This is the last link in the plasma cleaner's power path: it connects a fixed rod in the chamber's back wall to the live tray. Heights count from the tray's top, distances forward from the flat face of the rod's head.

- Tray: edge 4 mm forward, M3 thread 13 mm forward.
- Rod: head 16 mm across, with an M3 thread in its middle, 10 mm up, straight behind the tray's thread.
- Screws: heads 5.7 mm across. The rod's is driven from the front and the tray's from above, both through the chamber's door.
- Room: the roof is 65 mm up, and wafers reach to 30 mm forward.

When hot, the tray grows about 0.16 mm toward the rod, in every run. The rod sits in brittle ceramic, so push on it as little as you can. The link carries 0.7 A at 565 V, in vacuum and oxygen or CF4 plasma, at up to 140 °C. Quantity: 150 a year.

Current is no problem for a metal strip; the tray's growth is. A plain angle with a 10 mm leg, 14 × 0.5 mm, would push with at least 20 N and bear at least 170 MPa in every run.

So the strip goes up from the tray, turns 30 mm above it and comes down to the rod. That makes two bending legs, 30 and 12 mm long: the rod's head backs the rear one up to 18 mm. The force falls to 12 × 70,000 × 0.146 × 0.16 / (30³ + 12³) ≈ 0.7 N, and the stress to 0.7 × 15 × 6 / (14 × 0.5²) ≈ 18 MPa.

I cut it from 0.5 mm 5052-H32, fold the foot and form the loop over a mandrel with 1.5 mm inside radius. It stays bare, for contact and for the plasma.

Foot and rear leg have 3.4 mm holes for the screws. The front leg stands in the way of the rod's screw, so it has a 6.5 mm hole that lets the 5.7 mm head and its key through.

CAD program (CadQuery, mm):

```python
"""Tray strap. A hairpin of thin strip from the tray (z = 0) to the rod's head (y = 0): it takes up the tray's growth of 0.16 with less than 3 N and 20 MPa."""

import cadquery as cq

CLEARANCE = {2.5: 2.9, 3: 3.4, 4: 4.5, 5: 5.5, 6: 6.6}
SHEET = 1.5  # thickness of the gas plate under the chamber's roof
AXIS_Z = 158
ROOM_H = 89
ROOF_Z = AXIS_Z + ROOM_H / 2
FEED_AT = (-17, -10.5)
TRAY_CLEAR = 63.5
TRAY_Z = ROOF_Z - SHEET - TRAY_CLEAR
STRAP_T = 0.5
STRAP_W = 14
STRAP_REACH = 13
STRAP_END = 6
STRAP_LOOP_H, STRAP_LOOP_R, STRAP_KEY_HOLE = 30, 1.5, 6.5  # to the middle of its turn, the inside radius, and the way in for the rod's screw
STRAP_RISE = AXIS_Z + FEED_AT[1] - TRAY_Z


t, r = STRAP_T, STRAP_LOOP_R
back = -t - 2 * r  # the front leg's face inside the hairpin
strap = (
    cq.Workplane("YZ")
    .moveTo(-STRAP_REACH - STRAP_END, 0)
    .lineTo(back - 2 * t, 0)
    .tangentArcPoint((back, 2 * t), relative=False)
    .lineTo(back, STRAP_LOOP_H)
    .threePointArc((-t - r, STRAP_LOOP_H + r), (-t, STRAP_LOOP_H))
    .lineTo(-t, STRAP_RISE - STRAP_END)
    .lineTo(0, STRAP_RISE - STRAP_END)
    .lineTo(0, STRAP_LOOP_H)
    .threePointArc((-t - r, STRAP_LOOP_H + r + t), (back - t, STRAP_LOOP_H))
    .lineTo(back - t, 2 * t)
    .tangentArcPoint((back - 2 * t, t), relative=False)
    .lineTo(-STRAP_REACH - STRAP_END, t)
    .close()
    .extrude(STRAP_W / 2, both=True)
)

tray_hole = cq.Workplane("XY", origin=(0, -STRAP_REACH, 0)).circle(CLEARANCE[3] / 2).extrude(t)
rod_hole = cq.Workplane("XZ", origin=(0, 0, STRAP_RISE)).circle(CLEARANCE[3] / 2).extrude(t)
key_hole = cq.Workplane("XZ", origin=(0, back, STRAP_RISE)).circle(STRAP_KEY_HOLE / 2).extrude(t)

result = strap.cut(tray_hole).cut(rod_hole).cut(key_hole)
```
